Please design the plate that evens the backlight of a 32 inch television. Lamps stand 20.5 mm behind it on a 98 x 122 mm grid, and the picture window in front is 700 x 394 mm.

All positions are from the window's centre. The plate lies in a frame pocket 713 x 407 mm and 2.3 mm deep, in front of a steel chassis ledge, together with two films of 0.25 mm. The pocket's wall is 1.5 mm thick. It has notches 21 mm wide right through it: at mid-height on the left and right, and 30 mm to one side of the middle at top and bottom. Four props end 0.3 mm behind the plate, at ±60, ±60.

The plate stands upright and may run 30 K warmer than at assembly. Yearly need: 300,000.

Opal polystyrene sheet, 1.5 mm thick, scatters the light and weighs 0.45 kg. With the two films it fills 2.0 of the 2.3 mm pocket, so it is never pinched.

Heat sets the outline. Against steel the plate grows 68 x 10⁻⁶ x 355 mm x 30 K = 0.7 mm a side. At 710 x 404 mm it has 1.5 mm all round and still covers the window by 5 mm at each edge.

That much room would let it wander, so four ears, 20 mm wide and 3 mm long, reach through the gap into the notches. The side ears set its height and the top and bottom ears its sideways place, each with 0.5 mm of play either way. Each ear can slide outward as the plate grows.

The sheet would crack on a cutting die, so the outline is routed. A plain flat shape with rounded outer corners suits that. The eight inner corners at the roots of the ears have a radius of 1 mm, for a 2 mm cutter: a round cutter cannot leave them sharp, and brittle polystyrene would start to crack there. Cold, that radius ends inside the 1.5 mm gap. Warm, and with the plate 0.5 mm off to one side, the gap there shrinks to 0.3 mm; the radius then reaches 0.7 mm into the notch and takes 0.3 mm of the ear's 0.5 mm play, so the ear still slides.

The part in CadQuery (millimetres):

```python
"""Diffuser plate."""

import cadquery as cq

CELL_W = 711
CELL_H = 405
PLATE_T = 1.5
SHEET_W, SHEET_H, SHEET_R = CELL_W - 1, CELL_H - 1, 2
EAR_W = 20
EAR_L = 3
EAR_X = 30
ROOT_R = 1  # inner corners at the ears' roots, for a 2 mm cutter
t = PLATE_T

sheet = (
    cq.Workplane("XY")
    .box(SHEET_W, SHEET_H, t, centered=(True, True, False))
    .edges("|Z")
    .fillet(SHEET_R)
)
side_ears = (
    cq.Workplane("XY")
    .box(SHEET_W + 2 * EAR_L, EAR_W, t, centered=(True, True, False))
    .edges("|Z")
    .fillet(1)
)
end_ears = (
    cq.Workplane("XY")
    .box(EAR_W, SHEET_H + 2 * EAR_L, t, centered=(True, True, False))
    .edges("|Z")
    .fillet(1)
    .translate((EAR_X, 0, 0))
)

# Each box holds the four upright edges at the roots of one pair of ears
side_roots = cq.selectors.BoxSelector(
    (-SHEET_W / 2 - 0.5, -EAR_W / 2 - 0.5, 0.1),
    (SHEET_W / 2 + 0.5, EAR_W / 2 + 0.5, t - 0.1),
)
end_roots = cq.selectors.BoxSelector(
    (EAR_X - EAR_W / 2 - 0.5, -SHEET_H / 2 - 0.5, 0.1),
    (EAR_X + EAR_W / 2 + 0.5, SHEET_H / 2 + 0.5, t - 0.1),
)

result = (
    sheet.union(side_ears)
    .union(end_ears)
    .edges(side_roots)
    .fillet(ROOT_R)
    .edges(end_roots)
    .fillet(ROOT_R)
)
```
